The underside of a robot's tapering steel pedestal needs closing, so that the two flanks and the top plate act as a tube against a twist of 590 N m. The flanks' inner faces are 146.9 mm apart; their lower edges rise at 11.7 degrees from x 612, z 82 to x 1582, z 283, and the top plate's underside is at z 342. Cross ribs inside end at z 164 (x 960) and z 234 (x 1300). After this part is in place, M10 cap screws with 16 mm heads must still be put in vertically from below, 45 mm either side of the middle, at x 708 and every 168 mm up to x 1380. The yearly need is 600.

To carry twist, the plate has to be joined along both long edges, so it is a flat strip that nearly fills the gap, 145.9 mm wide and 880 mm long. It starts 20 mm up the slope from the knee. I laser-cut it from 4.76 mm S235 and weld it in last, because it covers the ribs' seams. The flanks are already welded by then, and where their seams have drawn them in at all, a strip of the full 146.9 mm won't go between them. So it has 1 mm of play, and the welds bridge the 0.5 mm on each side.

Ten 32 mm holes let the M10 screws and their key through, with room for the slope. They are the weak sections: at the last pair, only 82 mm of width is left, and the shear there is about 7 MPa. A thinner sheet would carry that too, but 4.76 mm is easier to weld to the much thicker flanks without burning through. Both ends of the pedestal stay open.

CAD program (build123d, mm):

```python
"""Belly plate, drawn flat: x runs up the slope from its lower end, y = 0 is the pedestal's middle, and z = 0 is its underside, flush with the flanks' lower edges."""

from build123d import *

PX = (1, 0, 0)
PY = (0, 1, 0)
PZ = (0, 0, 1)
CUT = Mode.SUBTRACT
UP = (Align.CENTER, Align.CENTER, Align.MIN)
BAR = 4.76
PLATE = 9.53
FOOT_T = 18
PEDESTAL_W = 166
PEDESTAL_KNEE = ((592, FOOT_T), (612, 82))
PEDESTAL_TIP = (1582, 283)
BOLT_XS = range(540, 1561, 168)
BOLT_Y = 45
BELLY_PLAY = 1  # it goes in last, between flanks that their welds may have drawn in


def on(point, way, x=None):
    """A place whose z points along way."""
    return Location(Plane(point, x_dir=x or (PY if way[0] else PX), z_dir=way))


def across(width, middle=0):
    return middle - width / 2, middle + width / 2


def rounds(d, zs, places=(Location(),), mode=Mode.ADD):
    with Locations(*[place * Pos(0, 0, min(zs)) for place in places]):
        Cylinder(d / 2, abs(zs[1] - zs[0]), align=UP, mode=mode)


def outline(*corners):
    """A flat outline through corners (x, y) or (x, y, radius)."""
    with BuildSketch(mode=Mode.PRIVATE) as shape:
        Polygon(*[corner[:2] for corner in corners], align=None)
        for radius in sorted({corner[2] for corner in corners if corner[2:] and corner[2]}):
            places = [Vector(corner[:2]) for corner in corners if corner[2:] == (radius,)]
            fillet([v for v in shape.vertices() if any((Vector(v) - p).length < 1e-4 for p in places)], radius)
    return shape.sketch.face()


def window(xs, ys, radius=0):
    return outline((xs[0], ys[0], radius), (xs[1], ys[0], radius), (xs[1], ys[1], radius), (xs[0], ys[1], radius))


def prism(face, axis, span, mode=Mode.ADD):
    """Extrudes an outline in (y, z), (x, z) or (x, y) along the axis."""
    plane, way = {"x": (Plane.YZ, PX), "y": (Plane.XZ, PY), "z": (Plane.XY, PZ)}[axis]
    extrude(Pos(Vector(way) * span[0]) * (plane * face), span[1] - span[0], dir=way, mode=mode)


SLOPE = (Vector(PEDESTAL_TIP) - Vector(PEDESTAL_KNEE[1])).normalized()
BELLY, BELLY_L = on((PEDESTAL_KNEE[1][0] + 20 * SLOPE.X, 0, PEDESTAL_KNEE[1][1] + 20 * SLOPE.Y), (-SLOPE.Y, 0, SLOPE.X), (SLOPE.X, 0, SLOPE.Y)), 880

with BuildPart() as plate:
    prism(window((0, BELLY_L), across(PEDESTAL_W - 2 * PLATE - BELLY_PLAY)), "z", (0, BAR))
    rounds(32, (0, BAR), [Pos(round((x - BELLY.position.X) / SLOPE.X), y) for x in BOLT_XS[1:-1] for y in (-BOLT_Y, BOLT_Y)], CUT)  # for the key

result = plate.part
```
